- Fixed plate of a robot's two-stage lift. Datum: arm's front face x = 0, centre line y = 0, arm's underside z = 0.
- Arm: M5 screws from behind at y = ±39, z = 6.5, 80, 122; 4 mm dowels at y = ±31, z = 108.
- Lift motor from behind, about y = 0, z = 42: four M4 on a 70 mm circle, its spacer's 32 mm pilot to x = 10.5.
- Pinion bearing 20 x 32 x 7 at x = 11 to 18, free to float 0.5 mm.
- Four guide blocks, 27 x 37.5 mm, seated at x = 11, y = ±31, z = 33.5 and 108; M3 on 20 x 15 mm.
- The moving slider passes at x = 22; its rails, y = 25 to 37, reach back to x = 16. Its hook lands at z = 128.
- Its buffer, 12 mm wide on a 24 mm heel that reaches back to x = 4, rises to z = 20 and must be stopped at 22.5.
- Absorber M8 x 1, upright at x = 5.5, y = 52.5, its body from z = 42 to 97.
- Cable clip on the edge at y = -45: two M3 at x = 4.5, z = 61 and 70.
- Tilting load 28 N m. 300 a year.

The blocks' seats, their shoulder and the bearing's bore must agree closely, so all are milled in one 7075 plate in two set-ups. The 28 N m tilt gives 28 / 0.0745 / 2 = 190 N a block, which is light; accuracy decides the form.

The plate is 11 mm thick under the blocks and 21 mm at its lands, 1 mm behind the passing slider. The centre land holds the bearing in a 32 mm bore, which also centres the motor. A lip at x = 18.5 leaves the bearing its 0.5 mm of float.

The land's side at y = 17.5 is the shoulder for one row of blocks. The other row has 0.2 mm of room and finds its place on its rail. The side lands give the lower M5 screws blind threads, and grooves in them pass the rails with 1 mm to spare.

A notch at the bottom lets the buffer in and ends at z = 22.5. A lug on one edge carries the absorber. Edge holes are drilled in a jig.

The model, in build123d:

```python
"""Slide base. Its centre land holds the pinion's bearing, and is the shoulder of its guide blocks."""

import math
from collections import namedtuple
from build123d import *

OVERTRAVEL = 2.5  # from each end of the lift's stroke to its buffer
LEAD_IN = 0.4
PRESS = 0.02
PITCH = {2.5: 0.45, 3: 0.5, 4: 0.7, 5: 0.8, 6: 1, 8: 1.25}
CLEARANCE = {2.5: 2.9, 3: 3.4, 4: 4.5, 5: 5.5, 6: 6.6, 8: 9}
Servo = namedtuple("Servo", "frame pilot circle screw shaft reach flange body bearing")
LARGE = Servo(60, 50, 70, 4, 14, 30, 7, 30.5, (15, 35, 11))
FRONT_X = 123
FRONT_H = 128
FRONT_SCREW_Y = 39
FRONT_SCREW_Z = (6.5, 80, 122)
FRONT_DOWELS = [(-31, 108), (31, 108)]
RAIL_Y = 31
RAIL_W = 12
BLOCK_W = 27
BLOCK_L = 37.5
BLOCK_HOLES = (20, 15)
SHOULDER_Y = RAIL_Y - BLOCK_W / 2  # the blocks at +y lie against this shoulder; the others find their place on their rail
BLOCK_ROOM = BLOCK_L / 2 + 0.75
SLIDE_Y, BASE_T, LAND_T, BASE_BLOCK_Z, BASE_CORNER = 45, 11, 21, (33.5, 108), 3
BASE_GROOVE_Y, BASE_GROOVE_FLOOR = 33, 15  # the rails pass the side lands in grooves
CHANNEL_Y = 17.3
GROOVE_Y = (RAIL_Y - RAIL_W / 2 - 1, RAIL_Y + RAIL_W / 2 + 1)
PINION_Z = 42
PINION_X = 113
PINION_HUB = (12.5, 21)
PINION_BEARING, BEARING_FLOAT = (20, 32, 7), 0.5  # 6804; its outer ring floats between the pilot of the motor's spacer and a lip, as the motor's bearings locate the shaft
ABSORBER_Y = 52.5
LUG_Y = 58.5
LUG_H = 15
LUG_CHAMFER = 2
BASE_LUG_Z = 69
BUFFER_T = 10
HEEL_Z = 10
NOTCH_Y = 13
NOTCH_FLOOR = 3
CLIP_SCREW = (4.5, (61, 70))
SPARE_Z = (95, 236)  # the first is the height of a spare hole in this plate's edge; the second has no use here
WAYS = {"+X": (1, 0, 0), "-X": (-1, 0, 0), "+Y": (0, 1, 0), "-Y": (0, -1, 0), "+Z": (0, 0, 1), "-Z": (0, 0, -1)}
PLANES = {"X": Plane.YZ, "Y": Plane.XZ, "Z": Plane.XY}
CUT = Mode.SUBTRACT
Holes = namedtuple("Holes", "kind d depth face places through sink sunk pitch")


def on(face, at):
    """A place whose z points out of a face."""
    return Plane(origin=at, z_dir=WAYS[face]).location


def ring_of(radius, count, z, start=0):
    return [(radius * math.cos(a), radius * math.sin(a), z) for a in (math.radians(start + 360 * k / count) for k in range(count))]


def plane_at(axis, at):
    return PLANES[axis].offset(-at if axis == "Y" else at)


def outline(points, plane=Plane.XY):
    """A sketch through corners (u, v) or (u, v, radius)."""
    with BuildSketch(plane) as sketch:
        Polygon(*[p[:2] for p in points], align=None)
        for u, v, *radius in points:
            if radius and radius[0]:
                fillet(sketch.vertices().sort_by_distance((u, v, 0))[0], radius[0])
    return sketch.sketch


def frame(u0, u1, v0, v1, radius=0):
    return [(u0, v0, radius), (u1, v0, radius), (u1, v1, radius), (u0, v1, radius)]


def prism(points, axis, start, end, mode=Mode.ADD):
    """An outline extruded along an axis; its corners are (y, z), (x, z) or (x, y)."""
    extrude(outline(points, plane_at(axis, start)), amount=end - start, dir=WAYS["+" + axis], mode=mode)


def turned(points, mode=Mode.ADD):
    """A section (r, z) revolved about z."""
    revolve(outline(points, Plane.XZ), Axis.Z, mode=mode)


def block(x0, x1, y0, y1, z0, z1, mode=Mode.ADD):
    with Locations((min(x0, x1), min(y0, y1), min(z0, z1))):
        Box(abs(x1 - x0), abs(y1 - y0), abs(z1 - z0), align=Align.MIN, mode=mode)


def tapped(size, depth, face, places, through=False, pitch=None):
    return Holes("tap", size, depth, face, places, through, 0, 0, pitch or PITCH[size])


def drilled(d, depth, face, places, through=True, sink=0, sunk=0):
    return Holes("drill", d, depth, face, places, through, sink, sunk, 0)


def reamed(d, depth, face, places, through=False):
    return Holes("ream", d, depth, face, places, through, 0, 0, 0)


def core_d(holes):
    """The drill that goes before a tap or reamer."""
    return {"tap": round(holes.d - holes.pitch + 0.001, 2 if holes.d < 3 else 1), "ream": round(holes.d - (0.2 if holes.d < 13 else 0.5), 1), "drill": holes.d}[holes.kind]


def core_depth(holes):
    return holes.depth + {"tap": 1.5 * holes.pitch, "ream": 0.6, "drill": 0}[holes.kind]


def hole_shape(holes):
    r, core, deep = holes.d / 2, core_d(holes) / 2, core_depth(holes)
    if holes.sink:
        mouth = [(holes.sink / 2, 0), (holes.sink / 2, -holes.sunk), (r, -holes.sunk)]
    else:
        mouth = [(r + 0.3, 0), (r, -0.3)] if holes.kind == "ream" else [(r, 0)]
    if holes.through:
        end = [(0, -holes.depth)]
    else:
        end = [(core, -holes.depth), (core, -deep)] * (holes.kind != "drill") + [(0, -deep - core * math.tan(math.radians(20)))]
    with BuildPart() as hole:
        turned([(0, 0), *mouth, (r, -holes.depth), *end])
    return hole.part


def make_holes(table):
    for holes in table:
        shape = hole_shape(holes)
        with Locations(*[on(holes.face, p) for p in holes.places]):
            add(shape, mode=CUT)


def edges_where(part, test):
    """Edges whose ends and middle all pass a test of (x, y, z)."""
    return [e for e in part.edges() if all(test(*e.position_at(t)) for t in (0, 0.5, 1))]


def near(a, b, within=0.01):
    return abs(a - b) < within


def screw_square(servo, z):
    return ring_of(servo.circle / 2, 4, z, 45)


FRONT_SCREWS = [(FRONT_X, side * FRONT_SCREW_Y, z) for side in (-1, 1) for z in FRONT_SCREW_Z]
FINE = 1  # pitch of the absorbers' M8 thread


def block_places(heights):
    return [(side * RAIL_Y, z) for side in (-1, 1) for z in heights]


def block_screws(x, heights):
    return [(x, y + u * BLOCK_HOLES[0] / 2, z + v * BLOCK_HOLES[1] / 2) for y, z in block_places(heights) for u in (-1, 1) for v in (-1, 1)]


BLOCK_GRIP = 4.7
LIFT_SCREWS = [(0, x, PINION_Z + y) for x, y, _ in screw_square(LARGE, 0)]
CLIP_SCREWS = [(CLIP_SCREW[0], -SLIDE_Y, z) for z in CLIP_SCREW[1]]
BASE_BORE_R, BEARING_X = PINION_BEARING[1] / 2, PINION_X + PINION_HUB[1] - FRONT_X
BEARING_LIP = (BASE_BORE_R - 2, BEARING_X + PINION_BEARING[2] + BEARING_FLOAT)
NOTCH = frame(-NOTCH_Y, NOTCH_Y, -5, HEEL_Z + BUFFER_T + OVERTRAVEL, 3.5)
BASE_HOLES = [
    tapped(5, BASE_T, "-X", [(0, y, z) for _, y, z in FRONT_SCREWS if z == FRONT_SCREW_Z[-1]], through=True),
    tapped(5, BASE_T + 0.7, "-X", [(0, y, z) for _, y, z in FRONT_SCREWS if z != FRONT_SCREW_Z[-1]]),
    tapped(4, BASE_T, "-X", LIFT_SCREWS, through=True),
    reamed(4 - PRESS, BASE_T, "-X", [(0, y, z) for y, z in FRONT_DOWELS], through=True),
    drilled(CLEARANCE[3], BASE_T, "-X", block_screws(0, BASE_BLOCK_Z), sink=6, sunk=BASE_T - BLOCK_GRIP),
    tapped(8, LUG_H, "+Z", [(BASE_T / 2, ABSORBER_Y, BASE_LUG_Z + LUG_H)], through=True, pitch=FINE),
    tapped(3, 6, "-Y", [*CLIP_SCREWS, (CLIP_SCREW[0], -SLIDE_Y, SPARE_Z[0])]),
    tapped(4, 6, "+Z", [(BASE_T / 2, 0, FRONT_H)]),
]


def lug_outline(edge, z):
    """The absorber's lug, with a relief beside its lock nut."""
    top = z + LUG_H
    return [(edge, z, 3.5), (LUG_Y, z), (LUG_Y, top), (edge - 1.5, top, 2.5), (edge - 1.5, top + 5, 2.5), (edge, top + 6.5)]


def chamfer_lug(part):
    chamfer(part.edges().filter_by(Axis.Z).group_by(Axis.Y)[-1], LUG_CHAMFER)


holes = BASE_HOLES

(lower, upper), (lip_r, lip_x) = BASE_BLOCK_Z, BEARING_LIP
with BuildPart() as base:
    prism([(-SLIDE_Y, 0), (SLIDE_Y, 0), *lug_outline(SLIDE_Y, BASE_LUG_Z), (SLIDE_Y, FRONT_H, BASE_CORNER), (-SLIDE_Y, FRONT_H, BASE_CORNER)], "X", 0, LAND_T)
    block(BASE_T, LAND_T, SLIDE_Y, LUG_Y, 0, FRONT_H, CUT)
    chamfer_lug(base)
    for side, land in ((1, SHOULDER_Y), (-1, CHANNEL_Y)):
        block(BASE_T, LAND_T, side * land, side * BASE_GROOVE_Y, 0, FRONT_H, CUT)
        block(BASE_GROOVE_FLOOR, LAND_T, side * BASE_GROOVE_Y, side * GROOVE_Y[1], 0, FRONT_H, CUT)
        for span in ((lower - BLOCK_ROOM, lower + BLOCK_ROOM), (upper - BLOCK_ROOM, FRONT_H)):
            block(BASE_T, LAND_T, side * BASE_GROOVE_Y, side * SLIDE_Y, *span, CUT)
    prism(NOTCH, "X", NOTCH_FLOOR, LAND_T, CUT)
    make_holes([drilled(2 * lip_r, LAND_T, "-X", [(0, 0, PINION_Z)], sink=2 * BASE_BORE_R, sunk=lip_x)])
    chamfer(edges_where(base, lambda x, y, z: near(x, 0) and near(math.hypot(y, z - PINION_Z), BASE_BORE_R)), LEAD_IN)
    make_holes(holes)

result = base.part
```
